Three 12 kV phases leave a gas-filled switchgear tank through one insulating body, which holds their grooved 28 mm copper conductors 120 mm apart and must stand 42 kV, a 75 kV impulse and 0.4 bar. From the inner face of the tank's front wall, the outside has three EN 50181 type C cones, each 56 to 46 mm over 90 mm, starting 23 mm forward on a 70 mm collar; inside, flat copper bars meet the conductors 144, 304 and 464 mm back, from right to left. The body also grips a 3 mm steel flange behind that face, with a 56 mm wide opening round all phases, and a 1.6 mm circuit board 8 mm ahead of it, whose solder pads 43 mm below the conductors stay free; a 50 kA peak pushes neighbouring conductors apart with 4.2 kN/m, and 1,200 are needed a year.

Epoxy cast under pressure flows round conductors, flange and board and bonds them without voids, where discharges would start. One casting fixes the 120 mm spacing and needs only one flange.

The middle is a slab 74 mm wide and 34 mm thick. It overlaps the flange by (74 - 56) / 2 = 9 mm all round and buries the board's rings, while the pads stand out below. Resin also fills the grooves in the conductors, so they can't slide.

Inside the tank, each conductor has 10 mm of resin. Bare, two neighbours would face each other across 120 - 28 = 92 mm of gas. The sheath stops 15 mm short of each copper bar. Three ribs of 66 mm on each sheath add about 35 mm of surface path.

Beside its neighbour, the longest conductor stands 284 mm out of the slab; even unsupported it sees 4.2 x 284² / 2 / 2,155 = 79 MPa.

The model, in build123d:

```python
"""Cable bushing. Three phases in one casting; z = 0 is its flange's face, and the cones point to +z. Each conductor's sheath ends 15 mm short of its own copper bar."""

import math
from collections import namedtuple
from build123d import *

BOARD_T = 1.6
TANK_T = 3
TANK_Y = (260, 910)
INSIDE_Y = TANK_Y[0] + TANK_T
PHASE_PITCH = 160
PHASE_Y = [412 + k * PHASE_PITCH for k in range(3)]
BAR_T = 10
BUSHING_U = (120, 0, -120)
Flange = namedtuple("Flange", "pitch inner resin outer")  # a stainless frame, cast into a three-phase bushing; widths across the row of phases
CABLE_FLANGE = Flange(BUSHING_U[0], 56, 74, 116)
FLANGE_T = 3
CONE_TIP, CONE_FOOT, CONE_L, CONE_COLLAR, CONE_Y = 46, 56, 90, 70, 240  # EN 50181 outer cone C
CONDUCTOR_D = 28
TAP_OUT, TAP_RING, TAP_SPINE, TAP_PAD = 8, (42, 58), 30, 43  # the tap board: ahead of the flange, its rings' diameters, and below their centres
RISER_SEATS = [INSIDE_Y - y + BAR_T / 2 for y in PHASE_Y]
KEY_W = 4
KEY_DEEP = 1.5
CABLE_KEYS = (30, 18)


def off(place, across, up):
    return place[0] + across, place[1] + up


CUT = Mode.SUBTRACT


def level(z):
    return Plane.XY.offset(z)


def discs(d, *places, mode=Mode.ADD):
    with Locations(*(places or [(0, 0)])):
        Circle(d / 2, mode=mode)


def holes(d, *places):
    discs(d, *places, mode=CUT)


def pads(w, h, *places, r=0, mode=Mode.ADD):
    with Locations(*(places or [(0, 0)])):
        RectangleRounded(w, h, r, mode=mode) if r else Rectangle(w, h, mode=mode)


def field(x0, x1, y0, y1, r=0, mode=Mode.ADD):
    pads(abs(x1 - x0), abs(y1 - y0), ((x0 + x1) / 2, (y0 + y1) / 2), r=r, mode=mode)


def slot(p, q, w, mode=Mode.ADD):
    with Locations(((p[0] + q[0]) / 2, (p[1] + q[1]) / 2)):
        SlotCenterToCenter(math.dist(p, q), w, rotation=math.degrees(math.atan2(q[1] - p[1], q[0] - p[0])), mode=mode)


def outline(points, r=0, mode=Mode.ADD):
    """A polygon with its corners rounded; a third number is that corner's own radius or, if negative, its chamfer."""
    face = Face(Wire.make_polygon([Vector(*p[:2]) for p in points]))
    radii = [p[2] if len(p) > 2 else r for p in points]
    for radius in sorted(set(radii) - {0}):
        corners = [Vector(*p[:2]) for p, own in zip(points, radii) if own == radius]
        vertices = [v for v in face.vertices() if Vector(v) in corners]
        face = face.fillet_2d(radius, vertices) if radius > 0 else face.chamfer_2d(-radius, -radius, vertices)
    add(face if face.normal_at().Z > 0 else -face, mode=mode)


def ease(sketch, inside, outside=0):
    """Rounds the sharp inside and outside corners of a sketch's rim."""
    for radius, convex in ((inside, False), (outside, True)):
        face, corners = sketch.face(), []
        for vertex in face.outer_wire().vertices() if radius else ():
            ways = [edge % end * (1 - 2 * end) for edge in face.edges() for end in (0, 1) if (edge @ end - Vector(vertex)).length < 1e-4]
            between = ways[0] + ways[1]
            if between.length > 0.1 and face.is_inside(Vector(vertex) + between.normalized() * 0.02) == convex:
                corners.append(vertex)
        if corners:
            fillet(corners, radius)


def turned(profile, r=0, mode=Mode.ADD, about=Axis.Z):
    """A profile of (diameter, length along the axis), revolved."""
    across = Vector(1, 0, 0)
    with BuildSketch(Plane(about.position, across, across.cross(about.direction)), mode=Mode.PRIVATE) as half:
        outline([(d / 2, *rest) for d, *rest in profile], r)
    revolve(half.sketch.faces(), about, mode=mode)


def key_grooves(d, places):
    """Profile points, downward along the axis."""
    return [point for z in places for point in ((d, z), (d - 2 * KEY_DEEP, z), (d - 2 * KEY_DEEP, z - KEY_W), (d, z - KEY_W))]


def sheds(core, outside, first, pitch, count):
    """Profile points of ribs that lengthen the creepage path."""
    half = ((core, 5.5), (core + 3, 3.8), (outside - 2, 2.2), (outside, 1))
    return [(d, first + k * pitch + s * z) for k in range(count) for s in (-1, 1) for d, z in half[::-s]]


def three_phases(flange, width, place=(0, 0), mode=Mode.ADD):
    """An outline of that width round a bushing's row of phases."""
    slot(off(place, -flange.pitch, 0), off(place, flange.pitch, 0), width, mode)


def make_bushing_flange(flange):
    """Welded gas-tight to the tank. Its outer face lies in z = 0."""
    with BuildPart() as frame:
        with BuildSketch():
            three_phases(flange, flange.outer)
            three_phases(flange, flange.inner, mode=CUT)
        extrude(amount=-FLANGE_T)
    return frame.part


def make_tap_board():
    """Cast into the cable bushing. Its three copper rings are the capacitive taps, about 4 pF each; their solder pads stand out of the resin."""
    phases = [(u, 0) for u in BUSHING_U]
    with BuildPart() as board:
        with BuildSketch() as blank:
            discs(TAP_RING[1], *phases)
            field(BUSHING_U[0], BUSHING_U[-1], -TAP_SPINE - 3, 10 - TAP_SPINE)
            pads(16, TAP_PAD + 5, *[(u, -(TAP_PAD + 5) / 2) for u in BUSHING_U], r=2)
            ease(blank, 1)
            holes(TAP_RING[0], *phases)
        extrude(amount=BOARD_T)
    return board.part


foot, collar = INSIDE_Y - CONE_Y, CONE_COLLAR
with BuildPart() as bushing:
    with BuildSketch(level(TAP_OUT + 6)):
        three_phases(CABLE_FLANGE, CABLE_FLANGE.resin)
        holes(CONDUCTOR_D, *[(u, 0) for u in BUSHING_U])
    extrude(amount=-TAP_OUT - 26)
    for u, seat in zip(BUSHING_U, RISER_SEATS):
        back = seat + 15
        turned([(CONDUCTOR_D, back), (48, back, -2), *sheds(48, 66, back + 12, 20, 3), (48, -60), (collar, -30), (collar, foot), (CONE_FOOT, foot),
                (CONE_TIP, foot + CONE_L, -0.5), (CONDUCTOR_D, foot + CONE_L), *key_grooves(CONDUCTOR_D, CABLE_KEYS)], about=Axis((u, 0, 0), (0, 0, 1)))
    add([make_bushing_flange(CABLE_FLANGE), Pos(0, 0, TAP_OUT) * make_tap_board()], mode=CUT)

result = bushing.part
```
